- Middle body of a model servo; carries motor, angle sensor and gear pins. Datum: x from case centre toward the output, z from the servo's floor.
- Covers meet it at z 5 and 27, outline 39.9 x 19.8 mm. Four 2 mm screws pass at x ±17.75, y ±7.7.
- Motor, 16 mm across: face z 24.1, x -10.45; boss 5 x 0.9; 1.6 mm hole at y 5.5; pinion top z 26.9.
- First gear, 16.3 mm across, z 25.55 to 26.55, on a removable 1.5 mm pin: x -1, foot z 21.9, 76 N.
- Second gear's 1.5 mm pin: x -10, foot z 28.7. The gear is hollow, 8.3 mm inside, z 27.05 to 31.65; its hub comes down to z 31.35 and runs on the pin's seat.
- Output bearing, bore 6: x 10, z 27.05 to 29.55, 135 N.
- Sensor 10 x 11.6 x 5 mm, face z 24.1, 3 mm shaft upward through the bearing. A strap across its back, 17.4 x 5.5 x 0.3 mm, takes two 2 x 5 mm screws at x 3.2 and 16.8.
- Circuit board 30.8 x 17.2 mm, upper face z 4.8, to be held down from above. The lead leaves at the output end in a grommet, neck 5.4 mm wide, z 5 to 8.4.
- 30,000 a year.

Everything hangs on one level, so I put a 1.2 mm deck between z 24.1 and 25.3 and mould every seat into it. At 30,000 a year that means one moulding in PA6-GF30, stiff enough for the bearing load.

Motor and sensor seat under the deck. A 1.5 mm peg enters the motor's hole and takes its torque. The output bearing sits on a hollow post of 5.98 mm with a 3.3 mm bore for the sensor shaft. The post is cut flat toward the first gear, which would otherwise touch it.

The second gear's pin stands right over the motor pinion. A bridge of 7.8 mm carries it inside the hollow gear, with 0.25 mm to spare a side. It is open toward the first gear, which can rise 1.5 mm and slide out over the rim once the gears above it are off and its pin is drawn.

The screw holes are 22 mm long, so they are cored from both ends and meet at z 16.

CAD program (CadQuery, mm):

```python
"""Middle case."""

import math
import cadquery as cq

LENGTH = 39.9
WIDTH = 19.8
CORNER_R = 0.8
EDGE_R = 0.3
Z_LOW_SEAM = 5.0
Z_SEAM = 27.0
DRAFT = 0.5
COVER_DRAFT = 1.0
WALL = 1.0
ROOF = 1.2  # thickness of the gear deck
RIB = 0.9
FIT = 0.05  # play of lips and pockets, a side
LEAD_IN = 0.3
LIP_HEIGHT = 1.0
LIP_DRAFT = 3.0
SHUT_DRAFT = 4.0  # faces where the mould's halves meet
SIDE_LIP = (11.0, 14.5)  # from, to along x; gear 1 slides in between them
SCREW_AT = (17.75, 7.7)
SCREW_BOSS_R = 1.95
SCREW_HOLE_D = 2.2
SCREW_PILOT_D = 1.6  # 0.8 d for glass-filled nylon
Z_DECK = 25.3  # the gear deck is sunk below the seam
Z_UNDER_DECK = Z_DECK - ROOF
DECK_RIB = 1.3  # height
Z_PINS_MEET = 16.0  # the core pins of the long screw holes meet here
# module, pinion, wheel, shift, angle, backlash
STAGE_1 = (0.3, 10, 53, 0.4, 20, (0, 0.06))
STAGE_3 = (0.4, 10, 35, 0.2, 25, (0.01, 0.05))
STAGE_4 = (0.5, 11, 33, 0.2, 25, (0.015, 0.015))


def centres(stage):
    module, pinion, wheel = stage[:3]
    return module * (pinion + wheel) / 2


def wheel_of(stage):
    module, _, wheel, shift = stage[:4]
    return module, wheel, -shift


X_OUTPUT = 10.0
X_CENTRE = X_OUTPUT - centres(STAGE_4)
X_OUTER = X_CENTRE - centres(STAGE_3)
X_MOTOR = X_CENTRE - centres(STAGE_1)
PIN_D = 1.5  # the gear pins are DIN 5402-3 needle rollers, whose length is +0 / -0.27
CENTRE_PIN_LENGTH = 15.8
OUTER_PIN_LENGTH = 8.8
Z_CENTRE_PIN_TOP = 37.7
Z_OUTER_PIN_TOP = 37.5
PIN_SLIP = 0.01  # the centre pin draws out by hand and frees gear 1
PIN_PRESS = 0.015  # the outer pin stays in the bridge
PIN_BOSS_D = 3.6
THRUST_PAD = 0.2
RUN = 0.05  # grease film at a thrust face
FACE_GAP = 0.5  # between gears that overlap: twice what they can float together
NEST = (5.8, 0.3)  # four ribs centre gear 1 for its pin: x from the pin, gap to the teeth
WHEEL_1_FACE = 1.0
WHEEL_2_FACE = 1.2
PINION_2_SPIGOT = 1.6
OUTPUT_FACE = 4.2
Z_GEAR_1 = Z_DECK + THRUST_PAD + RUN
Z_WHEEL_2 = Z_GEAR_1 + WHEEL_1_FACE + FACE_GAP
Z_GEAR_3 = Z_WHEEL_2 + WHEEL_2_FACE + FACE_GAP  # underside of its pinion and of the output wheel
Z_HAT = Z_GEAR_3 + OUTPUT_FACE  # top of gear 2's hat and of the output wheel
Z_PINION_2 = Z_HAT - PINION_2_SPIGOT
BRIDGE_D = 7.8
BRIDGE_BACK = -9.6  # its leg ends here, clear of gear 1
GEAR_1_LIFT = Z_SEAM + FIT - Z_GEAR_1  # it slides in over the rim, and drops into its nest
Z_UNDER_BRIDGE = Z_GEAR_1 + GEAR_1_LIFT + WHEEL_1_FACE + FIT
BEARING = (6.0, 10.0, 2.5)  # MR106, static rating 218 N; at stall the lower one takes 135 N and the upper 120
BEARING_SLIP = 0.02  # on the post and in the top case
Z_OUTPUT = Z_WHEEL_2  # the end of the skirt that holds the lower bearing
COLLAR_D = 6.7
POST_D = BEARING[0] - BEARING_SLIP
POST_FLAT = 2.6  # clears gear 1
POST_BORE = 3.3
MOTOR_D = 16.0
MOTOR_BOSS_D = 5.0
MOTOR_HOLE = (5.5, 1.6)  # y, diameter: the one hole in its face, over the plus tag
MOTOR_PEG = (1.5, 0.9)  # clocks the motor, sets its polarity and takes its torque
MOTOR_RIB = (4.0, 2.0)  # y, depth: two ribs down the end wall steady the can
MOTOR_SEAT_PLAY = 0.12  # room for the adhesive
MOTOR_SEAT_NOSE = (-1.5, 4.0)  # corner of the seat's cross wall
MOTOR_SEAT_CORE = (-15.0, 8.1, 1.0)  # x, y, diameter: cores out the seat's thick corners
POT = (10.0, 11.6, 5.0)
POT_RIB = (7.0, 3.0)  # length, height
RETAINER = (17.4, 5.5, 0.3)  # a spring strap across the potentiometer's back
RETAINER_PITCH = 13.6  # of its two screws
RETAINER_SET = 0.2  # the potentiometer stands proud of the bosses by so much; the screws are tightened to 0.12 N m
RETAINER_CHEEK = (1.5, 1.5)  # two ribs keep it from turning: depth from the end wall, height past the strap's seat
RETAINER_BOSS_D = 4.0
RETAINER_SCREWS_X = [X_OUTPUT + side * RETAINER_PITCH / 2 for side in (-1, 1)]
Z_POT_BACK = Z_UNDER_DECK - POT[2]
Z_SEATS = Z_POT_BACK + RETAINER_SET  # where the motor's seat and the retainer's bosses end
BOARD_RIBS_X = (-3.0, 13.0)
BOARD_RIB_Y = 7.9
Z_LEAD = 6.7
GROMMET_NECK = (5.4, 2 * (Z_LEAD - Z_LOW_SEAM))
CORNERS = [(sx * SCREW_AT[0], sy * SCREW_AT[1]) for sx in (-1, 1) for sy in (-1, 1)]


def lean(height, angle=DRAFT):
    return height * math.tan(math.radians(angle))


def level(z):
    return cq.Workplane("XY", origin=(0, 0, z))


def core_pin(x, y, tip_d, z_root, z_tip, angle=DRAFT):
    """A round hole or boss with draft, narrowest at its tip."""
    height = abs(z_tip - z_root)
    return cq.Solid.makeCone(
        tip_d / 2 + lean(height, angle),
        tip_d / 2,
        height,
        cq.Vector(x, y, z_root),
        cq.Vector(0, 0, math.copysign(1, z_tip - z_root)),
    )


def mouth(x, y, d, z, into, size=LEAD_IN):
    """The 45 degree lead-in of a hole whose mouth lies at z."""
    return cq.Solid.makeCone(d / 2 + size, d / 2 - size / 2, 1.5 * size, cq.Vector(x, y, z), cq.Vector(0, 0, into))


def case_plan():
    return cq.Sketch().rect(LENGTH, WIDTH).vertices().fillet(CORNER_R).reset()


def room_plan():
    """The inside of the case, less the four screw bosses."""
    x, y = SCREW_AT[0] - SCREW_BOSS_R, SCREW_AT[1] - SCREW_BOSS_R
    boss_corners = cq.selectors.BoxSelector((-x - 1, -y - 1, -1), (x + 1, y + 1, 1))
    off_the_walls = cq.selectors.BoxSelector(
        (-LENGTH / 2 + WALL + 0.01, -WIDTH / 2 + WALL + 0.01, -1),
        (LENGTH / 2 - WALL - 0.01, WIDTH / 2 - WALL - 0.01, 1),
    )
    return (
        cq.Sketch()
        .rect(LENGTH - 2 * WALL, WIDTH - 2 * WALL)
        .rarray(2 * x + 8, 2 * y + 8, 2, 2)
        .rect(8, 8, mode="s")
        .reset()
        .vertices(boss_corners)
        .fillet(SCREW_BOSS_R)
        .reset()
        .vertices(-off_the_walls)
        .fillet(EDGE_R)
        .reset()
    )


def pinion_window():
    """The room round the motor's front boss and pinion, up to the bridge."""
    tip_d = MOTOR_BOSS_D + FIT - 2 * lean(Z_UNDER_BRIDGE - Z_DECK, SHUT_DRAFT)
    return (
        level(Z_UNDER_DECK)
        .center(X_MOTOR, 0)
        .circle((MOTOR_BOSS_D + FIT) / 2)
        .extrude(ROOF)
        .union(core_pin(X_MOTOR, 0, tip_d, Z_DECK, Z_UNDER_BRIDGE, SHUT_DRAFT))
    )


def bridge():
    """Carries the outer pin over the motor pinion; open toward gear 1."""
    z_top = Z_PINION_2 - RUN
    z_leg = z_top - THRUST_PAD
    draw = lean(z_leg - Z_DECK, COVER_DRAFT)
    roof_d = MOTOR_BOSS_D + FIT - 2 * lean(z_top - Z_DECK, SHUT_DRAFT)
    front = (
        cq.Workplane("XZ")
        .polyline([
            (BRIDGE_BACK, Z_DECK),
            (BRIDGE_BACK + BRIDGE_D, Z_DECK),
            (BRIDGE_BACK + BRIDGE_D, z_leg),
            (BRIDGE_BACK - draw, z_leg),
        ])
        .close()
        .extrude(BRIDGE_D, both=True)
    )
    return (
        cq.Workplane(obj=core_pin(X_OUTER, 0, BRIDGE_D - 2 * draw, Z_DECK, z_leg, COVER_DRAFT))
        .cut(front)
        .union(core_pin(X_MOTOR, 0, roof_d, Z_DECK, z_top, SHUT_DRAFT))
    )


def lead_notch():
    """The notch for the grommet, seen along x."""
    wide, high = GROMMET_NECK
    foot = (wide + lean(high, SHUT_DRAFT)) / 2
    head = foot - lean(high, SHUT_DRAFT)
    return (
        cq.Workplane("YZ", origin=(LENGTH / 2 - 2 * WALL, 0, 0))
        .polyline([
            (-foot, Z_LOW_SEAM),
            (foot, Z_LOW_SEAM),
            (head, Z_LOW_SEAM + high),
            (-head, Z_LOW_SEAM + high),
        ])
        .close()
        .extrude(3 * WALL)
        .edges("|X and >Z")
        .fillet(EDGE_R)
    )


def post():
    """Carries the lower bearing; its flat faces gear 1. The teeth push mostly sideways, so the bearing rests on the round beside the flat."""
    top = Z_OUTPUT + BEARING[2]
    journal = (
        level(Z_OUTPUT)
        .center(X_OUTPUT, 0)
        .circle(POST_D / 2)
        .extrude(BEARING[2])
        .faces(">Z")
        .chamfer(LEAD_IN)
    )
    flat = (
        level(top)
        .center(X_OUTPUT - POST_FLAT + lean(top - Z_DECK) - WALL, 0)
        .rect(2 * WALL, COLLAR_D)
        .extrude(Z_DECK - top, taper=DRAFT)
    )
    return cq.Workplane(obj=core_pin(X_OUTPUT, 0, COLLAR_D, Z_DECK, Z_OUTPUT)).union(journal).cut(flat)


def post_bore():
    return core_pin(X_OUTPUT, 0, POST_BORE, Z_UNDER_DECK, Z_OUTPUT + BEARING[2])


def make_middle_case():
    inner_x, inner_y = LENGTH / 2 - WALL, WIDTH / 2 - WALL
    seat_d = MOTOR_D + MOTOR_SEAT_PLAY
    deep = Z_UNDER_DECK - Z_LOW_SEAM
    middle = (
        level(Z_LOW_SEAM)
        .placeSketch(case_plan())
        .extrude(Z_SEAM - Z_LOW_SEAM, taper=DRAFT)
        .cut(level(Z_LOW_SEAM).placeSketch(room_plan()).extrude(deep, taper=DRAFT))
        .cut(level(Z_SEAM).placeSketch(room_plan()).extrude(Z_DECK - Z_SEAM, taper=DRAFT))
    )

    # motor seat, and the ribs below it
    x, y = MOTOR_SEAT_NOSE
    middle = middle.union(
        level(Z_UNDER_DECK)
        .polyline([
            (-inner_x, -inner_y),
            (x - inner_y + y, -inner_y),
            (x, -y),
            (x, y),
            (x - inner_y + y, inner_y),
            (-inner_x, inner_y),
        ])
        .close()
        .extrude(Z_SEATS - Z_UNDER_DECK, taper=DRAFT)
    )
    z_ribs = Z_LOW_SEAM + LIP_HEIGHT + LEAD_IN
    middle = middle.union(
        level(Z_UNDER_DECK)
        .pushPoints([(-inner_x + (MOTOR_RIB[1] - EDGE_R) / 2, side * MOTOR_RIB[0]) for side in (-1, 1)])
        .rect(MOTOR_RIB[1] + EDGE_R, RIB + 2 * lean(deep))
        .extrude(z_ribs - Z_UNDER_DECK, taper=DRAFT)
    )

    # bosses for the centre pin and the retainer's screws; between them lies the potentiometer
    for x_from, x_to in (
        (X_CENTRE - RETAINER_BOSS_D / 2, X_OUTPUT - POT[0] / 2 - FIT),
        (X_OUTPUT + POT[0] / 2 + FIT, inner_x),
    ):
        middle = middle.union(
            level(Z_UNDER_DECK)
            .center((x_from + x_to) / 2, 0)
            .rect(x_to - x_from, RETAINER_BOSS_D)
            .extrude(Z_SEATS - Z_UNDER_DECK, taper=DRAFT)
        )
    middle = middle.cut(core_pin(X_MOTOR, 0, seat_d, z_ribs, Z_UNDER_DECK))
    x, y, core_d = MOTOR_SEAT_CORE
    for side in (-1, 1):
        middle = middle.cut(core_pin(x, side * y, core_d, Z_SEATS, Z_UNDER_DECK))
    middle = middle.union(
        level(Z_UNDER_DECK)
        .center(X_MOTOR, MOTOR_HOLE[0])
        .circle(MOTOR_PEG[0] / 2)
        .extrude(-MOTOR_PEG[1])
        .faces("<Z")
        .chamfer(LEAD_IN)
    )
    for x in RETAINER_SCREWS_X:
        middle = middle.cut(core_pin(x, 0, SCREW_PILOT_D - FIT, Z_SEATS, Z_UNDER_DECK + EDGE_R))
        middle = middle.cut(mouth(x, 0, SCREW_PILOT_D, Z_SEATS, 1, 0.2))

    # ribs beside the potentiometer, and cheeks beside the retainer
    middle = middle.union(
        level(Z_UNDER_DECK)
        .pushPoints([(X_OUTPUT, side * (POT[1] / 2 + FIT + WALL / 2)) for side in (-1, 1)])
        .rect(POT_RIB[0], WALL)
        .extrude(-POT_RIB[1], taper=COVER_DRAFT)
    )
    middle = middle.union(
        level(Z_UNDER_DECK)
        .pushPoints([(inner_x - RETAINER_CHEEK[0] / 2, side * (RETAINER[1] / 2 + FIT + WALL / 2)) for side in (-1, 1)])
        .rect(RETAINER_CHEEK[0], WALL)
        .extrude(Z_POT_BACK - RETAINER_CHEEK[1] - Z_UNDER_DECK, taper=DRAFT)
    )

    # ribs that hold the board down
    middle = middle.union(
        level(Z_UNDER_DECK)
        .pushPoints([(x, side * (inner_y + BOARD_RIB_Y) / 2) for x in BOARD_RIBS_X for side in (-1, 1)])
        .rect(RIB + 2 * lean(deep), inner_y - BOARD_RIB_Y + 2 * lean(deep) + 2 * FIT)
        .extrude(-deep, taper=DRAFT)
    )

    # lips that locate the top case, on pads that rise from the deck
    for z, height, grow in (
        (Z_DECK, Z_SEAM - Z_DECK, lean(Z_SEAM - Z_DECK, LIP_DRAFT) + 2 * FIT),
        (Z_SEAM, LIP_HEIGHT, 0),
    ):
        middle = middle.union(
            level(z)
            .rarray(sum(SIDE_LIP), 2 * (inner_y - FIT) - RIB, 2, 2)
            .rect(SIDE_LIP[1] - SIDE_LIP[0] + 2 * grow, RIB + 2 * grow)
            .extrude(height, taper=LIP_DRAFT)
        )
        middle = middle.union(
            level(z)
            .pushPoints([(side * (inner_x - FIT - RIB / 2), 0) for side in (-1, 1)])
            .rect(RIB + 2 * grow, 2 * (SCREW_AT[1] - SCREW_BOSS_R - WALL - EDGE_R + grow))
            .extrude(height, taper=LIP_DRAFT)
        )

    # ribs on the deck: the nest of gear 1, and stays from the post to the walls
    y_end = math.sqrt((tip_radius(wheel_of(STAGE_1)) + NEST[1] + WALL / 2) ** 2 - NEST[0] ** 2)
    middle = middle.union(
        level(Z_DECK)
        .center(X_CENTRE, 0)
        .rarray(2 * NEST[0], y_end + inner_y, 2, 2)
        .slot2D(inner_y - y_end + WALL, WALL, 90)
        .extrude(DECK_RIB, taper=LIP_DRAFT)
    )
    middle = middle.union(
        level(Z_DECK)
        .center(X_OUTPUT, 0)
        .rect(WALL, WIDTH - WALL)
        .extrude(DECK_RIB, taper=LIP_DRAFT)
    )
    middle = middle.union(
        level(Z_DECK)
        .center((X_OUTPUT + inner_x) / 2, 0)
        .rect(inner_x - X_OUTPUT, WALL)
        .extrude(DECK_RIB, taper=LIP_DRAFT)
    )

    # post for the lower bearing
    middle = middle.union(post()).cut(post_bore())

    # bridge, thrust pad and pin sockets
    middle = (
        middle.union(bridge())
        .cut(pinion_window())
        .union(core_pin(X_CENTRE, 0, PIN_BOSS_D, Z_DECK, Z_DECK + THRUST_PAD, LIP_DRAFT))
    )
    for x, hole_d, z_foot, z_mouth in (
        (X_CENTRE, PIN_D + PIN_SLIP, Z_CENTRE_PIN_TOP - CENTRE_PIN_LENGTH, Z_DECK + THRUST_PAD),
        (X_OUTER, PIN_D - PIN_PRESS, Z_OUTER_PIN_TOP - OUTER_PIN_LENGTH, Z_PINION_2 - RUN),
    ):
        middle = middle.cut(level(z_foot).center(x, 0).circle(hole_d / 2).extrude(z_mouth - z_foot))
        middle = middle.cut(mouth(x, 0, hole_d, z_mouth, -1))

    # screw holes, cored from both ends, and the notch for the lead
    for x, y in CORNERS:
        for z in (Z_LOW_SEAM, Z_SEAM):
            middle = middle.cut(core_pin(x, y, SCREW_HOLE_D - 2 * FIT, z, Z_PINS_MEET))
    return middle.cut(lead_notch())


def tip_radius(gear):
    module, teeth, shift = gear
    return module * (teeth / 2 + 1 + shift)


result = make_middle_case()
```
